Inside a robot arm, a belt's idler housing slides on a flat pad. A small adjuster must push it back to tension the belt, and hold it while the housing's screws are tightened.

Datum: an M6 tapped hole in the pad, on the line of travel.
- The housing's toe is 14 mm thick and has a notch 27 wide, open toward the hole. The notch's floor must be movable from 7.5 to 12.5 mm from the hole's axis.
- Force on the notch's floor: up to 660 N.
- Access is only from straight above, between two belt strands about 49 mm apart, with ordinary workshop tools.
- Setting must be steady by hand, and must stay put once locked.
- It is reset whenever a belt is changed. 400 a year.

The travel is 5 mm, so a disc set 2.5 mm off its pivot covers it in half a turn. At Ø20 its edge lies between 7.5 and 12.5 mm from the screw, and as it swings it needs 25 mm of the 27 mm notch.

The force has a lever of at most 2.5 mm: 660 × 0.0025 = 1.7 N m before friction, which is easy with a spanner. So the top carries a 13 mm hexagon, centred on the pivot. It is wider than an M6 screw's head, and a 13 mm tubular box spanner slips down over both. Friction at the disc's edge and bore holds back only about 660 × 0.15 × (0.010 + 0.0031) = 1.3 N m, so halfway through the travel the belt would turn a loose disc back. The box spanner therefore stays on, and an adjustable spanner holds it by its upper hexagon, since its usual cross bar would block the bore, while a long 5 mm key through it tightens the M6, which passes through the Ø6.2 bore and clamps the disc to the pad. An ordinary socket would hide the screw.

The disc is 13 high, just under the toe's top, and the hexagon stands 7 above it. At its thinnest the disc has 4.4 mm round the bore.

I mill it from square C45 bar, since the hexagon meets steel tools at every belt change, and blacken it.

The model, in build123d:

```python
"""Idler eccentric. Half a turn about its screw pushes the idler back through its whole travel. Against 660 N that takes about 3 N m on its hexagon halfway, and less toward either end, so this torque is no measure of the belt's pull."""

from build123d import *

IDLER_TRAVEL = 5
ECCENTRIC_D = 20
ECCENTRIC_H = 13
ECCENTRIC_AF = 13
ECCENTRIC_TOP = 20
ECCENTRIC_BORE = 6.2
UP = (Align.CENTER, Align.CENTER, Align.MIN)


def disc(d, z0, z1, at=((0, 0),), mode=Mode.ADD):
    with Locations(*[(x, y, min(z0, z1)) for x, y in at]):
        Cylinder(d / 2, abs(z1 - z0), align=UP, mode=mode)


def bore(d, z0, z1, at=((0, 0),)):
    disc(d, z0, z1, at, Mode.SUBTRACT)


def prism(sketch, z0, z1, mode=Mode.ADD):
    return extrude(Pos(0, 0, z0) * sketch, amount=z1 - z0, dir=(0, 0, 1), mode=mode)


def eccentric_head_plan():
    with BuildSketch() as plan:
        RegularPolygon(ECCENTRIC_AF / 2, 6, major_radius=False)
    return plan.sketch


with BuildPart() as eccentric:
    disc(ECCENTRIC_D, 0, ECCENTRIC_H, [(0, IDLER_TRAVEL / 2)])
    prism(eccentric_head_plan(), ECCENTRIC_H, ECCENTRIC_TOP)
    bore(ECCENTRIC_BORE, 0, ECCENTRIC_TOP)

result = eccentric.part
```
